- Purpose: keep water that runs over a drone's top plate out of the hatch to its electronics.
- It sits on the flat plate, and no water may pass under it. Datum: plate centre, x aft, y sideways. The hatch is 220 × 128 mm, centred at x = −2.
- A removable cover lies 8 mm above the plate. It carries a soft foam ring, 6 mm thick, that follows this part and should be squeezed by about a third.
- The cover is flat only outside a raised crown, whose foot measures 300 × 144 mm with 54 mm corners, centred at x = −30.
- Twelve cover standoffs, 5.56 mm across, stand at (−66, ±85), (6, ±85), (−137, ±83), (77, ±83), (−187, ±36) and (127, ±36). The seal must run inside them.
- The part has to find its own place during assembly.
- Outdoors, sun and spray. 120 a year.

The foam decides the height. Squeezed by a third, 6 mm becomes 4 mm, and the cover sits at 8 mm, so the rim is 4 mm high. A flat ring of constant height can be routed from ASA sheet, which stands sun and needs no mould. It must not be laser cut: ASA melts at the edge and gives off hydrogen cyanide.

The ring has to fit between the crown's foot and the standoffs. It is 312 × 162 mm outside and 5 mm wide, centred at x = −30. Its 66 mm outer corners pass the corner standoffs with about 1.3 mm to spare.

Four round ears, 14 mm across, reach out to the standoffs at (−66, ±85) and (6, ±85). Their 6 mm holes drop over the 5.56 mm standoffs, so the ring is placed to about 0.2 mm without a jig while the sealant under it sets.

The part in build123d (millimetres):

```python
"""Hatch rim."""

from build123d import *

def square(x, y):
    """Four places, symmetric about both axes."""
    return [(sx * x, sy * y) for sx, sy in CORNERS]


CORNERS = ((-1, -1), (1, -1), (1, 1), (-1, 1))
CROWN_X = -30
RIM, RIM_R, RIM_W, RIM_H = (312, 162), 66, 5, 4           # an upstand round the hatch, just outside the crown's foot
RIM_EAR_D, RIM_HOLE = 14, 6                               # four ears place it on the middle standoffs
COVER_SCREWS = [(CROWN_X + x, y) for place in ((36, 85), (107, 83), (157, 36)) for x, y in square(*place)]
HANGING = (Align.CENTER, Align.CENTER, Align.MAX)


def bore(d, depth):
    """A hole from each current location down its z."""
    Cylinder(d / 2, depth, align=HANGING, mode=Mode.SUBTRACT)


def plate(outline, thickness, drilling):
    with BuildPart() as part:
        extrude(outline, thickness, dir=(0, 0, 1))
        for d, places in drilling.items():
            with Locations(*[(x, y, thickness) for x, y in places]):
                bore(d, thickness)
    return part.part


def rim_outline(ears=(), lap=0):
    with BuildSketch() as outline:
        with Locations((CROWN_X, 0)):
            for grow, mode in ((lap, Mode.ADD), (-RIM_W - lap, Mode.SUBTRACT)):
                RectangleRounded(RIM[0] + 2 * grow, RIM[1] + 2 * grow, RIM_R + grow, mode=mode)
        for ear in ears:
            with Locations(ear):
                Circle(RIM_EAR_D / 2)
    return outline.sketch


ears = COVER_SCREWS[:4]

result = plate(rim_outline(ears), RIM_H, {RIM_HOLE: ears})
```
